Two small parts pass the torque from a wafer coater's spindle to its removable chuck. The operator pushes the chuck on from above without seeing them.

- They stand opposite each other on a 21 mm circle, in 2.97 mm through holes of a steel disc 5 mm thick. Nothing may stick out under the disc, where a fixed part is 1 mm away.
- The chuck's underside rests on the disc. It has twelve holes on the same circle, 3.2 mm across and 8.5 mm deep, each with a 60° funnel 5.6 mm wide at its mouth.
- The chuck must find its holes at any angle, before an O-ring on the spindle starts to grip. That happens when the chuck is still about 2.7 mm above the disc.
- Peak torque is 0.9 N m. Because of the play, one of the two may carry it alone.
- They meet photoresist, acetone, isopropanol and PGMEA.
- 600 a year.

The part is a round pin, 2.98 mm in diameter and 13 mm long, cut from rod ground to that size within 0.003 mm and turned to a point. A press fit holds it: it is 0.01 mm larger than its hole. Plain 3 mm rod would be 0.03 mm larger, which is too much. That would give a pressure of 200,000 × 0.03 / (2 × 3) = 1,000 MPa and stress the hole's rim to about 1,700 MPa, where even hardened 17-4PH yields at about 1,200, so the pin would tear the hole and seize on its way in. 0.01 mm gives a third of that pressure and still grips with over 1,000 N. Flush with the disc's underside, it stands 8 mm above the top and stays 0.5 mm short of the bottom of the chuck's hole.

The point has the funnels' 60° and ends in a 0.2 mm flat. The funnels are 5.6 mm wide at a pitch of 5.4 mm, so they run into each other and the point always meets a slope that turns the chuck into place. The full diameter enters the straight hole with the chuck still 3.5 mm up, before the O-ring grips at 2.7 mm.

If one pin carries everything, it takes 0.9 / 0.0105 = 86 N. At the highest point of contact, 5.6 mm above the disc, that bends its root with 86 × 5.6 / 2.60 = 185 MPa. Annealed 304 would be near its yield, so the pin is 17-4PH, which also resists the solvents.

The part in OpenSCAD (millimetres):

```openscad
// Drive pin. Its point finds one of the chuck's funnels at any angle, before the O-ring grips.

$fn = 96;

pin_d = 2.98;  // 0.01 more than the disc's holes, for the press fit
pin_l = 13;
pin_point = 60;
pin_tip = [[0.2, pin_l], [pin_d, pin_l - (pin_d - 0.2) / 2 / tan(pin_point / 2)]];

// A solid of revolution about Z through corners [diameter, z].
module turned(corners) {
    rotate_extrude()
        polygon([for (c = corners) [c[0] / 2, c[1]]]);
}

turned([[0, pin_l], each pin_tip, [pin_d, 0], [0, 0]]);
```
